This horizontal pipe takes exhaust gas from a diffusion pump's body to its backing line, and lets condensed oil run back. Distances are from the pump's vertical axis, along the pipe.

- Body: a tube 76.1 mm outside and 70.1 inside, with a 19 mm port.
- Inside the body: an ejector with a 10 mm mouth at 32.5 mm blows into the pipe. A jet stack with a 69 mm foot must slide past the port.
- Riser: stands on top of the pipe at 96.5 mm, with an 11.9 mm spigot 4 mm long. Its shoulder rests 10 mm above the pipe's centreline.
- End pad: closes the pipe at 111.5 mm, with a 16.75 mm spigot.

A water tube crosses above the root, 10.2 mm over the centreline, and is in place before the pipe is fitted. The body's bottom is still open then. Vacuum inside, 1 bar outside; furnace brazing follows. 400 a year.

Stock tube of 20 × 1.5 mm gives the riser its seat 10 mm above the centreline and passes under the water tube. Its 17 mm bore takes the whole 10 mm jet. It is sawn, and only the body end is turned. Being welded and furnace brazed, it is 304L.

The water tube blocks a weld round the outside of the root, so the joint is made from inside, through the open bottom. For that, the end is turned to 18.9 mm to enter the port, and a small shoulder sets its depth on the body.

The end is milled to a 35.2 mm radius, 0.15 mm behind the body's 35.05 mm bore. It fuses flush there and cannot catch the stack's foot. Cut square at 35.2 mm, it would stop about 1.4 mm short of the bore at the sides.

A 12 mm hole in the top takes the riser with 0.05 mm a side for braze. Pressure is no concern: 0.1 × 10 / 1.5 = 0.7 MPa.

The model, in build123d:

```python
"""Side arm, drawn along Z from the pump's axis, with Y up. Its shoulder seats on the body. Its end follows the body's bore, and is fused flush from inside before the body's floor goes in."""

from math import cos, radians, sin
from build123d import *

BRAZE_GAP = 0.05
BULGE_R = 63.5
TUBE_D = 76.1
TUBE_R = TUBE_D / 2
ARM_D = 20
ARM_WALL = 1.5
ARM_START, ARM_SOCKET, ARM_COPE_R, PAD_Y = 33.5, 19, 35.2, -121.5
PAD_T = 10
ARM_END = -PAD_Y - PAD_T
DRUM_Y = -96.5
RISER_SOCKET = 12


def polar(r, bearing, z=0):
    return Vector(r * cos(radians(bearing)), r * sin(radians(bearing)), z)


def turned(*corners):
    """A solid of revolution through corners (r, z) or (r, z, chamfer)."""
    with BuildPart() as part:
        with BuildSketch(Plane.XZ) as section:
            Polygon(*[c[:2] for c in corners], align=None)
            for r, z, size in (c for c in corners if len(c) == 3):
                chamfer(section.vertices().sort_by_distance((r, z))[0], size)
        revolve(axis=Axis.Z)
    return part.part


def side_holes(d, z, *bearings):
    """Cutters that run outward from the Z axis."""
    return [Solid.make_cylinder(d / 2, BULGE_R, Plane((0, 0, z), z_dir=polar(1, b))) for b in bearings]


r, bore, spigot = ARM_D / 2, ARM_D / 2 - ARM_WALL, ARM_SOCKET / 2 - BRAZE_GAP
with BuildPart() as part:
    add(turned((bore, ARM_START), (spigot, ARM_START), (spigot, TUBE_R), (r, TUBE_R), (r, ARM_END), (bore, ARM_END)))
    Cylinder(ARM_COPE_R, 2 * ARM_D, rotation=(90, 0, 0), mode=Mode.SUBTRACT)
    add(side_holes(RISER_SOCKET, -DRUM_Y, 90), mode=Mode.SUBTRACT)

result = part.part
```
